Four separate arms of a small racing quadcopter are clamped in the middle between two flat members. This is that member; 6,000 are needed a year, and one design should serve above and below the arms.

Positions are from the frame's centre, x across and y fore and aft.

- Arms: 16 mm wide, on the four diagonals.
- M3 screws through the clamp at (±9.19, ±9.19) and (±16.75, ±21).
- On top, four nut bars, each with a locating peg 4.3 mm across and 1.6 mm long at (±15.25, ±15.25). The pegs must not touch the arms.
- A 20 mm strap passes over the middle and down both sides to a battery 35 mm wide.
- Each motor, 97.5 mm from the centre, lifts with 8.5 N.
- The frame is used outdoors and crashes often.

The plate has to spread the clamp well out along each arm and still let the strap down its sides. That gives four round lobes on the diagonals with a waist between each pair.

Each lobe has a 9 mm radius and reaches 32.2 mm from the centre, leaving 2.8 mm of material beyond the outer screw hole. The arm bears on the lobe's edge with 8.5 x (97.5 - 13) / (32.2 - 13) = 37 N, little for a clamped plate. The waists draw the sides in from 25.4 to 19.1 mm at the middle and 22.8 mm at the edges of the strap, nearer to the battery's 17.5 mm.

Phenolic laminate 2 mm thick is light and keeps the 1.6 mm pegs off the arms. The peg holes are 4.5 mm and the screw holes 3.2 mm. All twelve are drilled in one set-up with the routed outline, so that they agree. The pattern is symmetrical, so the same plate works above and below; the lower one leaves its peg holes empty.

CAD program (CadQuery, mm):

```python
"""Centre plate. One under the arms and one over them."""

from math import cos, radians, sin, sqrt
import cadquery as cq

PLATE_T = 2
SCREW_HOLE = 3.2
POST_X, POST_Y = 16.75, 21  # the outer clamp screws
ROOT_BOLT_R = 13
STACK = 30.5  # from peg to peg, both ways
PEG_HOLE = 4.5
LOBE_AT, LOBE_R, WAIST_R = 16.4, 9, 15.5
ROOT_BOLTS = ROOT_BOLT_R * sqrt(2)


def turned(x, y, angle):
    c, s = cos(radians(angle)), sin(radians(angle))
    return (x * c - y * s, x * s + y * c)


waist_at = LOBE_AT + sqrt((LOBE_R + WAIST_R) ** 2 - LOBE_AT**2)
lobe, waist = cq.Vector(LOBE_AT, LOBE_AT), cq.Vector(0, waist_at)
blend = lobe + (waist - lobe).normalized() * LOBE_R
lobe_tip = LOBE_AT + LOBE_R / sqrt(2)

outline = cq.Workplane("XY").moveTo(-blend.x, blend.y)
for angle in range(0, -360, -90):
    outline = outline.threePointArc(
        turned(0, waist_at - WAIST_R, angle), turned(blend.x, blend.y, angle)
    ).threePointArc(
        turned(lobe_tip, lobe_tip, angle), turned(blend.y, blend.x, angle)
    )
plate = outline.close().extrude(PLATE_T)

for across, along, d in (
    (ROOT_BOLTS, ROOT_BOLTS, SCREW_HOLE),
    (2 * POST_X, 2 * POST_Y, SCREW_HOLE),
    (STACK, STACK, PEG_HOLE),
):
    plate = (
        plate.faces(">Z")
        .workplane(origin=(0, 0, PLATE_T))
        .rarray(across, along, 2, 2)
        .hole(d)
    )

result = plate
```
